- Job: closes the lower right rear corner of a delivery robot's column, between a white outer shell and a black rear cover, with a smooth round that hands and cloths can pass over.
- Datum: the robot's axis and the floor; y rearward, right is negative x.
- White shell: 3 mm thick, on a cone of 255 mm radius at z 20 that narrows by 1.5 degrees.
- Black cover: 3 mm thick, upright with its face at y -124.5. Below, it turns rearward through a 34 mm radius to a level face at z 287.6, and ends at y -90.
- Both covers stop where a round of 12 mm radius, tangent to both, begins.
- The next length of edging starts at z 668; the deck's rim follows behind y -90.
- No screws in sight.
- 100 a year.

The angle between the two covers changes all along this corner, and the run bends as well. A bent strip or an extruded profile has one section and cannot follow. So I print it in nylon powder, smooth it and paint it gloss black.

The outside is the 12 mm round that the covers ask for. Inside it is hollow to a 6.9 mm radius, which leaves a wall of about 5 mm.

On both sides a 2 mm flange runs 8 mm under the cover, set back by the cover's 3 mm and a 0.1 mm glue line. The glue then has a broad face and stays out of sight, and the flanges bring both covers flush with the round. A 0.2 mm gap beside each cover's edge takes up cutting errors.

The piece ends square at y -90, and 0.1 mm short of z 668 for the joint with the next length. It is built lying 25 degrees aslant.

The part in FreeCAD (millimetres):

```python
"""Right foot edging."""

import math

import FreeCAD as App
import Part
from FreeCAD import Vector

BASE_R = 255
TAPER = 1.5
SKIN = 3  # all covers cut from sheet
SKIRT_Z = 20
BOND, SNUG = 0.1, 0.2  # glue line, and gap beside each cover's edge
BEAD_R = 12
LIP, LIP_T = 8, 2  # glue flanges under the covers
DECK_Z, DECK_Y, DECK_SEAM = 276, -90, 0.4
REAR_Y = -136.5
FOOT_BEND = 46
EDGING_SPLIT, FOOT_SLANT = 668, 25  # each length of edging fits the printer


def sin(a):
    return math.sin(math.radians(a))


def cos(a):
    return math.cos(math.radians(a))


def tan(a):
    return math.tan(math.radians(a))


def cone_r(z, inset=0):
    """The radius of the body at height z, inset under its skin."""
    return BASE_R - (z - SKIRT_Z) * tan(TAPER) - inset / cos(TAPER)


def centre_line():
    """The deck straight, the foot bend and the rear straight, drawn in the YZ plane."""
    z = DECK_Z - DECK_SEAM
    bend_y, bend_z = REAR_Y + FOOT_BEND, z + FOOT_BEND
    start, end = Vector(0, bend_y, z), Vector(0, REAR_Y, bend_z)
    middle = Vector(0, bend_y - FOOT_BEND * cos(45), bend_z - FOOT_BEND * sin(45))
    return [
        Part.LineSegment(Vector(0, DECK_Y + BEAD_R, z), start).toShape(),
        Part.Arc(start, middle, end).toShape(),
        Part.LineSegment(end, Vector(0, REAR_Y, EDGING_SPLIT - 0.1)).toShape(),
    ]


def bead_at(edge, t):
    """The bead's centre on the left side, and the outward normals of the cone and of the black cover there."""
    u = edge.FirstParameter + t * (edge.LastParameter - edge.FirstParameter)
    p, way = edge.valueAt(u), edge.tangentAt(u)
    r = cone_r(p.z, BEAD_R)
    x = math.sqrt(max(r * r - p.y * p.y, 0))
    white = Vector(x / r * cos(TAPER), p.y / r * cos(TAPER), sin(TAPER))
    return Vector(x, p.y, p.z), white, Vector(0, way.z, -way.y)


def stations(edge, step):
    """Places along an edge of the centre line that lie evenly along the bead."""
    ts = [sin(k * 90 / 200) for k in range(201)]
    points = [bead_at(edge, t)[0] for t in ts]
    run = [0]
    for a, b in zip(points, points[1:]):
        run.append(run[-1] + (b - a).Length)
    count = min(max(round(run[-1] / step), 4), 12)
    places = [0]
    for k in range(1, count):
        s = run[-1] * k / count
        i = sum(r <= s for r in run) - 1
        places.append(ts[i] + (ts[i + 1] - ts[i]) * (s - run[i]) / (run[i + 1] - run[i]))
    return places + [1]


def bead_section(edge, t):
    """The edging across its run: the bead, and glue flanges under the white shell and under the black cover."""
    centre, white, black = bead_at(edge, t)
    mid = (white + black).normalize()
    off_white = (white * white.dot(black) - black).normalize()
    off_black = (black * white.dot(black) - white).normalize()
    under, core = BEAD_R - SKIN - BOND, BEAD_R - SKIN - BOND - LIP_T

    def flat(out, off, h, run):
        return centre + out * h + off * run

    def sunk(h, run):  # follows the cone
        p = flat(white, off_white, h, run)
        return p + white * (cone_r(p.z, BEAD_R - h) - math.hypot(p.x, p.y))

    a, b = flat(white, off_white, BEAD_R, -SNUG), flat(black, off_black, BEAD_R, -SNUG)
    white_end = [centre + white * core, sunk(core, LIP), sunk(under, LIP), flat(white, off_white, under, -SNUG), a]
    black_end = [
        b,
        flat(black, off_black, under, -SNUG),
        flat(black, off_black, under, LIP),
        flat(black, off_black, core, LIP),
        flat(black, off_black, core, -SNUG),
    ]
    edges = [Part.LineSegment(p, q).toShape() for p, q in zip(white_end, white_end[1:])]
    edges.append(Part.Arc(a, centre + mid * BEAD_R, b).toShape())
    edges += [Part.LineSegment(p, q).toShape() for p, q in zip(black_end, black_end[1:])]
    edges.append(Part.Arc(black_end[-1], centre + mid * core, white_end[0]).toShape())
    return Part.Wire(edges)


lofts = [
    Part.makeLoft([bead_section(edge, t) for t in stations(edge, 6)], True, False, False, 8)
    for edge in centre_line()
]
bead = lofts[0].multiFuse(lofts[1:])
bead = bead.cut(Part.makeBox(400, 200, 900, Vector(0, DECK_Y, 0)))
bead = bead.mirror(Vector(0, 0, 0), Vector(1, 0, 0))

# it lies slanted in the printer
result = bead.rotated(Vector(0, 0, 0), Vector(1, 0, 0), FOOT_SLANT)
Part.show(result)
```
